The piston opens and shuts a hose coupling. Measure from the coupling's tip, with the valve shut.

The housing's mouth is 14.3 mm for 5.5 mm, then widens at 45° to an 18.5 mm bore. The piston must shut flush with the tip and stop on that cone. A PTFE seal ring, 13.95 mm in the bore and 3.4 wide, is centred at 2.9 mm; the piston leaves it and re-enters at every coupling.

A socket's 14 mm tappet pushes the piston in by up to 11.8 mm. At 12 mm it must stop against a fixed 9.5 mm hub whose end is at 29 mm. The hub has a 7 mm guide bore, chamfered 0.5 mm and open to 65 mm. A spring, 10 mm inside and 13 outside, pushes forward from 10 mm with 50 N shut.

Leave at least 113 mm² open for flow, as in a 12 mm bore. The shut piston holds 64 bar, so 1035 N with the spring. Solvents and coolant, -15 to 130 °C; 500 a year.

The piston rubs in a PTFE seal and sits in solvents, so it is 316L, turned, with milled windows, and electropolished.

The head is 14 mm, with a 20° lead-in from 13.2 mm that slips into the seal ring. Behind it stand three fins, 18.3 mm across and 2.5 wide, with 45° fronts. They guide the head, and they stop it on the cone at some 75 MPa under the full 1035 N. The windows between them leave about 116 mm², and the gap round the open head 115 mm². Their corners are 4.5 mm, so an 8 mm cutter can mill them.

The spring bears on a seat 12.5 mm across that goes all round, and a 9.5 mm hub centres it. The hub ends at 17 mm, so it meets the fixed hub after 12 mm. The 6.9 mm stem goes on to 37 mm, which keeps 8 mm of it in the guide when shut.

The model, in OpenSCAD:

```openscad
// Valve piston. z = 0 is the coupling's tip with the valve shut; depths run to -z.

$fn = 96;

EDGE = 0.3;  // broken edges
CHAMFER = 0.5;
ROOT_R = 0.5;  // at shoulders
CHAMBER_D = 22;
COLLAR_D = 40;
LEAD_IN = 20;
PASSAGE_D = 18.5;  // the housing's bore behind the cone
MOUTH_L = 5.5;
SEAT_ANGLE = 45;
FACE_D = 13.2;
HEAD_D = 14;
HEAD_L = 5.2;
HEAD_R = 0.5;
FINS_END = 10;
HEAD_PLAY = 0.3;  // the head has more than the guides, so that its land rubs on no steel
FINS_PLAY = 0.2;
GUIDE_D = 7;
STEM_L = 20;
STEM_PLAY = 0.1;
HUB_D = 9.5;  // hubs centre the spring on seats that go all round
PISTON_HUB_L = 7;
SEAT_D = 12.5;
LEGS = 3;
LEG_W = 2.5;
LEG_R = 4.5;
MOUTH_D = HEAD_D + HEAD_PLAY;
PISTON_HUB_END = FINS_END + PISTON_HUB_L;
PISTON_L = PISTON_HUB_END + STEM_L;
eps = 0.01;

// Length of a cone between two diameters.
function run(large, small, angle) = (large - small) / 2 / tan(angle);

FINS_D = PASSAGE_D - FINS_PLAY;
STEM_D = GUIDE_D - STEM_PLAY;

// Corners as [diameter, z, fillet radius]
HEAD = [
    [0, 0],
    [FACE_D, 0, EDGE],
    [HEAD_D, -run(HEAD_D, FACE_D, LEAD_IN), HEAD_R],
    [HEAD_D, -MOUTH_L + run(MOUTH_D, HEAD_D, SEAT_ANGLE)],
    [FINS_D, -MOUTH_L - run(FINS_D, MOUTH_D, SEAT_ANGLE), HEAD_R],
    [FINS_D, -FINS_END]
];
STEM = [
    [HUB_D, -FINS_END],
    [HUB_D, -PISTON_HUB_END, EDGE],
    [STEM_D, -PISTON_HUB_END, ROOT_R],
    [STEM_D, CHAMFER - PISTON_L],
    [STEM_D - 2 * CHAMFER, -PISTON_L],
    [0, -PISTON_L]
];

function unit(v) = v / norm(v);
function point(corner) = [corner[0] / 2, corner[1]];

// Arc of radius r that rounds corner p between its neighbours a and b.
function arc(a, p, b, r, steps = 16) =
    let (
        u = unit(a - p),
        v = unit(b - p),
        half = acos(u * v) / 2,
        centre = p + unit(u + v) * r / sin(half),
        from = p + u * r / tan(half) - centre,
        start = atan2(from[1], from[0]),
        sweep = -sign(cross(u, v)) * (180 - 2 * half)
    )
    [for (i = [0:steps])
        let (t = start + sweep * i / steps)
        centre + r * [cos(t), sin(t)]];

// Half section of a turned shape, with its axis on y.
module section(corners) {
    n = len(corners);
    polygon([
        for (i = [0:n - 1])
            let (c = corners[i], p = point(c))
            each len(c) == 3
                ? arc(point(corners[(i + n - 1) % n]), p, point(corners[(i + 1) % n]), c[2])
                : [p]
    ]);
}

// The flow gaps between three legs round a spring seat.
module windows() {
    difference() {
        circle(CHAMBER_D);
        offset(r = -LEG_R) offset(delta = LEG_R) {
            circle(d = SEAT_D);
            for (i = [0:LEGS - 1])
                rotate(i * 360 / LEGS)
                    translate([0, -LEG_W / 2])
                        square([COLLAR_D, LEG_W]);
        }
    }
}

module piston() {
    difference() {
        rotate_extrude() section(concat(HEAD, STEM));
        translate([0, 0, -FINS_END - eps])
            linear_extrude(FINS_END - HEAD_L + eps) windows();
    }
}

piston();
```
